This cover closes the electronics bay of a folding quadcopter and forms the upper half of both front arm hinges. Sizes in mm: x left, y aft, z up from the floor.

- Body rim at z 55, wall 1.2: half outline (0, -93.5), (24, -91.2), (25, -60.4), (25, 60.5), (0, 64), corners rounded. At (25, -60.4) the body's shoulders branch off round the hinges, by (42.5, -56.2) and (44.5, -42.5); above their floor at z 41.1 they are open where the arms swing. Screws of 1.7 rise through towers topped at z 52, at (±18, -57) and (±17.5, 53), to z 56.8.
- Hinges at (±34, -47): the arm's root, 17.4 round, ends at z 54.9, with a 5.05 bore down to z 50.15. A 3.0 spacer in it, top at z 51.1, needs its end held. Its screw reaches z 56. Rough handling puts 0.87 N·m on the hinge.
- A satellite receiver hangs at (0, 9) and looks up through the cover: board top z 56, holes at x ±11.8, antenna 4 high.

Outdoor use; 50,000 a year.

The cover must pass satellite signals, so metal is out. At 50,000 a year it is injection moulded in ABS, 1.2 mm thick, with every boss and rib drawn straight down off the core.

The roof is a shallow dome, 62.2 mm above the floor at its highest, which clears the antenna. Shoulders spread from it over the two hinges.

At each hinge a 4.8 mm boss enters the arm's bore and takes the spacer's end 0.9 mm deep. The screw bites in the same boss. If the arm's 17.4 mm root carries the 0.87 N·m alone, it presses with about 50 N at its edge. Crossed ribs under the shoulder meet it there, level with the rim.

Four bosses reach down to the towers and give the screws 4.8 mm of thread. Two shorter ones hold the receiver. Eight tabs hang 1.5 mm inside the body's wall and locate the rim, so the screws only have to clamp.

The model, in build123d:

```python
"""Top cover."""

import math
from build123d import *

WALL = 1.2
RIB = 1.0
DRAFT = 0.6
LEAD_IN = 0.25  # chamfer where one piece enters another
BOSS_D = 4.0
PILOT_D = 1.4
SIDES = (1, -1)  # left, right
SEAM = 55.0  # top cover on the main body
CHIN = 38.5  # underside of nose and front shoulders
HALF_WIDTH = 25.0
CROWN, CROWN_Y = 62.2, -10.0  # highest point of the dome
DOME_ACROSS, DOME_ALONG = 115, 1600  # its radii
SKIRT, BEVEL = 1.2, 32  # the top cover's upright rim, and the lean of the bevel above it
SHOULDER_TOP = 59.2
NOSE_PLAN = [(0, -93.5, 100), (24, -91.2, 16), (HALF_WIDTH, -60.4)]  # half outlines: x, y, corner radius
TAIL_PLAN = [(HALF_WIDTH, 60.5, 13), (0, 64, 60)]
SHOULDER_BLEND = 3.5  # between the nose's side and the shoulder's front
SHOULDER_PLAN = [(42.5, -56.2, 7), (44.5, -42.5, 7)]
SHOULDER_TRAIL = [(32.5, -32.8, 6), (29, -27, 6), (21, -21)]
COVER_SCREWS = [(s * x, y) for x, y in ((18, -57), (17.5, 53)) for s in SIDES]
TOWER_TOP = 52.0
FRONT = dict(hinge=(34, -47), angle=-39.4, fold=128, length=109, seat=41.1, root_top=54.9, rim=44.6, cup_bottom=34.4,
             under=[(0, 41.2), (87.5, 41.2), (89.5, 34.4)], over=[(97, 44.6), (92.8, 53.6, 2), (0, 56.7)],
             roof=[(95.1, 44.4), (91.2, 52.4), (27, 54.5), (25, 53.6), (0, 53.6)], screws=(20, 54, 93), controller=72, lens=(14, 0),
             pin=41.1, land=40.0, notch=(48, 216), notch_top=47.7, lead_z=46.1)
PIN_D = 3.0
PIN_L = 10.0
PIN_SEAT = 0.9
HINGE_BOSS_D = 4.8
HINGE_ROOT_D = 5.6
HINGE_SCREW_L = 16
GPS, GPS_AT, GPS_HOLES = (28, 20, 0.8), (0, 9, 55.2), [(s * 11.8, 0) for s in SIDES]  # clear of the battery's board and plug: the hover current adds 2 uT at its compass


def tan(degrees):
    return math.tan(math.radians(degrees))


def both(half):
    """A half outline and its mirror image in x = 0."""
    return half + [(-x, *rest) for x, *rest in reversed(half) if x]


def handed(corners, side):
    return [(side * x, *rest) for x, *rest in corners]


def rect(x0, x1, y0, y1, radius=0):
    return [(x0, y0, radius), (x1, y0, radius), (x1, y1, radius), (x0, y1, radius)]


def outline(corners, z=0, grow=0):
    """The closed outline through corners (x, y, radius) at height z, moved outward by grow."""
    points = [Vector(c[0], c[1], z) for c in corners]
    turn = math.copysign(1, sum(a.cross(b).Z for a, b in zip(points, points[1:] + points[:1])))
    arcs = []
    for k, corner in enumerate(corners):
        come, go = (points[k] - points[k - 1]).normalized(), (points[(k + 1) % len(points)] - points[k]).normalized()
        tip = points[k] + Vector(come.Y + go.Y, -come.X - go.X) * (turn * grow / (1 + come.dot(go)))
        if len(corner) < 3 or not corner[2]:
            arcs.append([tip])
            continue
        radius = max(corner[2] + grow * math.copysign(1, turn * come.cross(go).Z), 0.2)
        half = math.acos(come.dot(go)) / 2
        reach = radius * math.tan(half)
        arcs.append([tip - come * reach, tip + (go - come).normalized() * (radius / math.cos(half) - radius), tip + go * reach])
    edges = []
    for arc, following in zip(arcs, arcs[1:] + arcs[:1]):
        edges += [Edge.make_three_point_arc(*arc)] if len(arc) > 1 else []
        edges.append(Edge.make_line(arc[-1], following[0]))
    return Wire(edges)


def stack(corners, levels):
    """A solid of one outline through levels (z, grow): a drafted or bevelled extrusion."""
    return Solid.make_loft([outline(corners, z, grow) for z, grow in sorted(levels)], ruled=True)


def prism(corners, z0, z1, draft=DRAFT, grow=0):
    """The outline at z0, extruded to z1; it narrows on the way by draft."""
    if not draft:
        return Solid.extrude(Face(outline(corners, z0, grow)), (0, 0, z1 - z0))
    return stack(corners, [(z0, grow), (z1, grow - abs(z1 - z0) * tan(draft))])


def peg(x, y, d, z0, z1, draft=DRAFT):
    """A round of diameter d at z0, extruded to z1; it narrows on the way by draft."""
    base = Plane((x, y, z0), x_dir=(1, 0, 0), z_dir=(0, 0, z1 - z0))
    high = abs(z1 - z0)
    return Solid.make_cone(d / 2, d / 2 - high * tan(draft), high, base) if draft else Solid.make_cylinder(d / 2, high, base)


def bosses(places, d, z0, z1, draft=DRAFT, on=Plane.XY):
    add([on * peg(x, y, d, z0, z1, draft) for x, y in places])


def holes(places, d, z0, z1, draft=0, on=Plane.XY):
    add([on * peg(x, y, d, z0, z1, draft) for x, y in places], mode=Mode.SUBTRACT)


def lead_ins(places, d, z, way):
    """Chamfers on holes of diameter d that begin at z and run up (way 1) or down (-1)."""
    holes(places, d + 2 * LEAD_IN, z, z + way * LEAD_IN, 45)


def shifted(places, at):
    return [(x + at[0], y + at[1]) for x, y in places]


def hinges(arm):
    return [(s * arm["hinge"][0], arm["hinge"][1]) for s in SIDES]


def upper_hinges(arm, underside):
    """Under each upper lug: a boss that enters the knuckle, seats the pin and takes the screw."""
    end = arm["pin"] + PIN_L
    bosses(hinges(arm), HINGE_BOSS_D, end - PIN_SEAT, underside, -DRAFT)
    holes(hinges(arm), PIN_D, end - PIN_SEAT, end)
    lead_ins(hinges(arm), PIN_D, end - PIN_SEAT, 1)
    holes(hinges(arm), PILOT_D + 0.05, end, arm["land"] + HINGE_SCREW_L + 0.5, DRAFT)


HULL = both(NOSE_PLAN + TAIL_PLAN)
SHOULDER_ROOT = (*NOSE_PLAN[-1], SHOULDER_BLEND)
SHOULDERS = both([(HALF_WIDTH - 2, -69), SHOULDER_ROOT] + SHOULDER_PLAN + SHOULDER_TRAIL)


def cover_body(inset=0, bottom=SEAM):
    """The top cover's outer body, or what lies inset within it: a bevelled dome, and the shoulders."""
    def bevelled(plan, top):
        return stack(plan, [(bottom, -inset * 1.1), (SEAM + SKIRT, -inset * 1.1 - 0.04), (top, -inset * 1.1 - (top - SEAM - SKIRT) * tan(BEVEL))])
    half, top = HALF_WIDTH + 3, CROWN - inset
    edge = top - DOME_ACROSS + math.sqrt(DOME_ACROSS ** 2 - half ** 2)
    a, b, c, d = ((x, CROWN_Y, z) for x, z in ((-half, edge), (half, edge), (half, CHIN), (-half, CHIN)))
    section = Face(Wire([Edge.make_three_point_arc(a, (0, CROWN_Y, top), b), Edge.make_line(b, c), Edge.make_line(c, d), Edge.make_line(d, a)]))
    axis = Axis((0, CROWN_Y, CROWN - DOME_ALONG), (1, 0, 0))
    dome = Solid.revolve(section.rotate(axis, -4), 8, axis)
    return (bevelled(HULL, CROWN + 1) & dome) + bevelled(SHOULDERS, SHOULDER_TOP - inset)


ribs = [peg(x, y, BOSS_D, TOWER_TOP, CROWN, -DRAFT) for x, y in COVER_SCREWS]
ribs += [peg(x, y, BOSS_D, GPS_AT[2] + GPS[2], CROWN, -DRAFT) for x, y in shifted(GPS_HOLES, GPS_AT)]
inner = HALF_WIDTH - WALL - 0.15
tabs = [rect(-3, 3, -91.7, -91.7 + WALL), rect(-3, 3, 61.9 - WALL, 61.9)]  # they locate the cover inside the wall
for side, (x, y) in zip(SIDES, hinges(FRONT)):
    tabs += [handed(rect(inner - RIB, inner, at - 4, at + 4), side) for at in (-14, 12, 38)]
    ribs.append(peg(x, y, HINGE_ROOT_D, SEAM, CROWN, -DRAFT))
    for rib in (rect(x - 11, x + 11, y - RIB / 2, y + RIB / 2), rect(x - RIB / 2, x + RIB / 2, y - 12, y + 15)):
        ribs.append(prism(rib, SEAM, CROWN, -DRAFT))  # the knuckle bears on them
ribs += [prism(tab, SEAM - 1.5, CROWN, -DRAFT) for tab in tabs]
with BuildPart() as cover:
    add(cover_body())
    add(cover_body(WALL, SEAM - 1), mode=Mode.SUBTRACT)
    within = cover_body(WALL / 2, TOWER_TOP - 1)
    for rib in ribs:
        add(rib & within)
    holes(COVER_SCREWS, PILOT_D, TOWER_TOP, TOWER_TOP + 5.5, DRAFT)
    holes(shifted(GPS_HOLES, GPS_AT), PILOT_D, GPS_AT[2], GPS_AT[2] + 5.1, DRAFT)
    upper_hinges(FRONT, SEAM)

result = cover.part
```
